- Joins two parallel cranks of a drone's leg retraction so that they turn as one, and is the pivot for two links that push the leg.
- Cranks: inner faces 35 mm apart, each with a 3.1 mm hole on the bar's axis for an M3 × 10 screw; cranks are 4 mm thick.
- Links: 2.5 mm thick with 5 mm eyes. Measured from the middle of the bar, each lies between 14.8 and 17.3 mm.
- A spring's cord loop, 6.1 mm inside, sits at the middle.
- Load: up to 283 N from each link in a hard landing. The links swing on the bar at every stroke.
- Dust, no regular oiling.
- 4,000 a year.

Two small journals must bear the links and also hold a thread, so the bar is turned from 42CrMo4 steel.

It is 35 mm long, which sets the cranks' spacing. Each end has a journal of 4.95 mm for the link's 5 mm eye. The journal is 2.8 mm long for a 2.5 mm link, so tightening the crank against the end face can't pinch the link.

Between the journals the bar is 6 mm thick. Its shoulders keep the links out beside the cranks, and the cord's 6.1 mm loop turns on it.

An M3 thread, 7 mm deep, leaves almost 1 mm of wall in the journal. With the link's load 1.45 mm from the crank's face, bending there is 283 × 1.45 / 10.3 mm³ = 40 MPa, which is little for this steel.

The part in build123d (millimetres):

```python
"""Crank bar. It stands on z = 0 with one end; its middle, from which the links are measured, is at z = 17.5."""

from build123d import *

CUT = Mode.SUBTRACT
PITCH = {2.5: 0.45, 3: 0.5, 4: 0.7}
PIN_PLAY = 0.05
CRANK_Y = 17.5
LINK_Y = 14.8
JOURNAL_D = 5


def outline(corners):
    """A polygon through corners (x, y) or (x, y, radius), taken anticlockwise."""
    face = Face(Wire.make_polygon([c[:2] for c in corners]))
    for x, y, r in (c for c in corners if len(c) == 3):
        face = face.fillet_2d(r, [face.vertices().sort_by_distance((x, y, 0))[0]])
    return face


def spun(profile):
    """A solid of revolution about z from corners (r, z) or (r, z, radius)."""
    return Solid.revolve(Plane.XZ * outline(profile), 360, Axis.Z)


def tapped(d, start, way, depth):
    """A blind tapped hole, with the tap drill's run-out and point."""
    core, end = (d - PITCH[d]) / 2, depth + 2 * PITCH[d]
    return Plane(start, z_dir=way) * spun([(0, 0), (d / 2, 0), (d / 2, depth), (core, depth), (core, end), (0, end + 0.6 * core)])


JOURNAL_R = (JOURNAL_D - PIN_PLAY) / 2
BAR_PROFILE = [(JOURNAL_R, 0), (JOURNAL_R, CRANK_Y - LINK_Y + 0.1), (3, CRANK_Y - LINK_Y + 0.1),
               (3, CRANK_Y + LINK_Y - 0.1), (JOURNAL_R, CRANK_Y + LINK_Y - 0.1), (JOURNAL_R, 2 * CRANK_Y)]

with BuildPart() as p:
    add(spun([(0, 0), *BAR_PROFILE, (0, 2 * CRANK_Y)]))
    add([tapped(3, (0, 0, 0), (0, 0, 1), 7), tapped(3, (0, 0, 2 * CRANK_Y), (0, 0, -1), 7)], mode=CUT)

result = p.part
```
